A robot's cables rise through its hollow, grease-filled waist reducer. A fixed lining must keep grease and cables apart.

Heights from the seat under the base's pad, all on the waist axis:
- 0: flat seat facing down, with four M4 threads on a 66 mm circle.
- 0 to 17: base bore 50 H7, to be sealed against grease. Its lower edge is drawn sharp.
- 20 to 44: fixed reducer bore, 52 mm.
- 45 to 94: spinning reducer bore, 54 mm.
- 114 to 122: rotary lip seal for a 50 mm shaft, turning at up to 150°/s.
- 132: underside of a turning collar.

Inside, a cable tube of 40 mm diameter turns. A plastic guide with a 44 mm spigot, 12 mm long, presses into each mouth, and its rim adds 3 mm. Make 1,000 a year.

The lining is a thin flanged tube whose outside serves as the shaft for a lip seal, so it is turned from hollow C45 bar. The seal rubs at only 2.6 rad/s × 25 mm = 0.065 m/s, so the track needs no hardening.

The outside is 49.96 mm: it enters the 50 H7 bore, suits the seal, and clears the fixed reducer bore by 1 mm and the spinning one by 2 mm. The 44 mm bore takes the guides, which leaves a wall of 3 mm.

A groove with a 47 mm floor, 2.8 mm wide, holds a 2 mm O-ring inside the base's bore. The wall under it is still 1.5 mm. The ring stands 51 mm across and enters from below, so the bore's sharp lower edge would shave it: the base's designer is asked for a chamfer there, opening to 52 mm at 20° to the axis. That takes 2.7 mm of the bore, and the groove starts at 9 mm.

A flange of 76 mm, 4 mm thick, screws up against the seat from below. The tube ends at 128 mm; with the guide's rim that makes 131 mm, 1 mm short of the turning collar. The upper end enters the seal from below, against its lip, and a 1 mm chamfer would be too small to spare it: it would narrow the end to 48 mm, where a 50 mm shaft should start at about 46.5 mm. So that chamfer is 3 mm long at 30° to the axis, and the full diameter still reaches 125 mm, 3 mm past the seal. The chamfer inside the same mouth is 0.5 mm, which leaves the guide's rim 0.75 mm to stand on.

CAD program (FreeCAD, mm):

```python
"""Waist tube, upright. The seat under the base's pad is at z = 130, so the brief's heights are z - 130."""

import math
import FreeCAD as App
import Part
from FreeCAD import Vector

CLEARANCE = {3: 3.4, 4: 4.5, 5: 5.5, 6: 6.6, 8: 9, 10: 11}
PZ = Vector(0, 0, 1)


def ring(centre, pcd, count, start=0.0):
    turns = [math.radians(start + 360 * k / count) for k in range(count)]
    return [centre + Vector(math.cos(t), math.sin(t), 0) * (pcd / 2) for t in turns]


def chamfered(corners):
    """The points of an outline whose corners (a, b, chamfer) may be broken."""
    points = []
    for k, (a, b, *size) in enumerate(corners):
        for other in (corners[k - 1], corners[(k + 1) % len(corners)]) if size else ():
            share = size[0] / math.hypot(other[0] - a, other[1] - b)
            points.append((a + (other[0] - a) * share, b + (other[1] - b) * share))
        points += [] if size else [(a, b)]
    return points


def half_section(corners):
    """The face of a turned shape, from (radius, z, chamfer)."""
    points = [Vector(r, 0, z) for r, z in chamfered(corners)]
    return Part.Face(Part.makePolygon(points + points[:1]))


WAIST_TUBE = [(22, 126, 2), (38, 126, 0.5), (38, 130), (24.98, 130), (24.98, 255), (23.25, 258), (22, 258, 0.5)]  # the upper end slopes at 30 degrees to the axis, to spare the seal's lip
TUBE_GROOVE = (23.5, 139, 141.8)  # for the O-ring: radius, from, to


def ring_groove(radius, low, high):
    section = half_section([(radius, low), (radius + 3, low), (radius + 3, high), (radius, high)])
    return section.revolve(Vector(0, 0, 0), PZ, 360)


tube = half_section(WAIST_TUBE).revolve(Vector(0, 0, 0), PZ, 360)
tube = tube.cut(ring_groove(*TUBE_GROOVE))
screws = [Part.makeCylinder(CLEARANCE[4] / 2, 6, point, PZ) for point in ring(Vector(0, 0, 125), 66, 4, 45)]
tube = tube.cut(screws)

result = tube
Part.show(result)
```
